- Half of a float that holds up a pool robot's cable near the machine. Two pieces close round the cable.
- Datum: the cable's axis, at the float's middle.
- Cable: a rubber sleeve, 12 mm across, runs through the whole float. At one end it steps up to 16 mm, 39 mm from the datum.
- Needed: the pair displaces at least 85 cm³.
- The cable bends and tugs in every direction, so the halves must not slide along each other.
- It must not catch on steps or ladders.
- Environment: chlorinated water, full sun, down to 5 m.
- 40,000 pieces a year, two per robot; both must be alike.

An egg has no edge that hooks on a ladder, so I start from an ellipsoid 50 mm across and trim it to 78 mm long, up to the sleeve's step. With a 12 mm bore, the pair displaces about 98 cm³, nearly 1 N before its own weight.

The split runs along the cable's axis. On one side of the bore a tongue stands 10 mm high and 28 mm long; on the other side is a notch to match. Turn a second piece over and each tongue enters the other's notch, so one shape makes both halves. Along the cable, and one way across it, the tongues take the sliding force that would otherwise shear the glue, and they line the halves up. The other way across, they could slide out of their notches, which are open to the outside; there the sleeve, which fills the bore in both halves, and the glue hold them. The tongues' sides slope by 5 degrees, for release from the mould and easy closing.

Closed-cell foam, expanded in a shut mould, gives the round shape without machining and does not fill with water when scratched.

The part in CadQuery (millimetres):

```python
"""Cable float."""

from math import acos, degrees, sin
import cadquery as cq

EGG_D = 50
EGG_L = 78
EGG_TONGUE = (28, 13, 10)  # long, from the axis, high
EGG_BORE = 12


def egg_tongue(high, grow):
    """The tongue on z = 0, grown all round by grow; it narrows toward the tip."""
    length, inner, _ = EGG_TONGUE
    outline = (
        cq.Sketch()
        .rect(length + 2 * grow, EGG_D - inner + 2 * grow)
        .vertices()
        .fillet(2 + grow)
    )
    return (
        cq.Workplane("XY", origin=(0, (EGG_D + inner) / 2, 0))
        .placeSketch(outline)
        .extrude(high, taper=5)
    )


def egg_notch():
    height = EGG_TONGUE[2]
    return egg_tongue(height + 0.1, 0.1).rotate((0, 0, 0), (1, 0, 0), 180)


def make_cable_float():
    """One half of the egg; the tongue of each half lies in the notch of the other."""
    height = EGG_TONGUE[2]
    a, b = EGG_L / 2 + 2, EGG_D / 2
    end = acos(EGG_L / 2 / a)
    egg = (
        cq.Workplane("XY")
        .moveTo(EGG_L / 2, EGG_BORE / 2)
        .lineTo(EGG_L / 2, b * sin(end))
        .ellipseArc(a, b, degrees(end), 180 - degrees(end))
        .lineTo(-EGG_L / 2, EGG_BORE / 2)
        .close()
        .revolve(360, (0, 0, 0), (1, 0, 0))
    )
    kept = (
        cq.Workplane("XY", origin=(0, 0, -EGG_D))
        .box(2 * EGG_L, 2 * EGG_D, EGG_D, centered=(True, True, False))
        .union(egg_tongue(height, -0.1))
        .cut(egg_notch())
    )
    return egg.intersect(kept, clean=True)


result = make_cable_float()
```
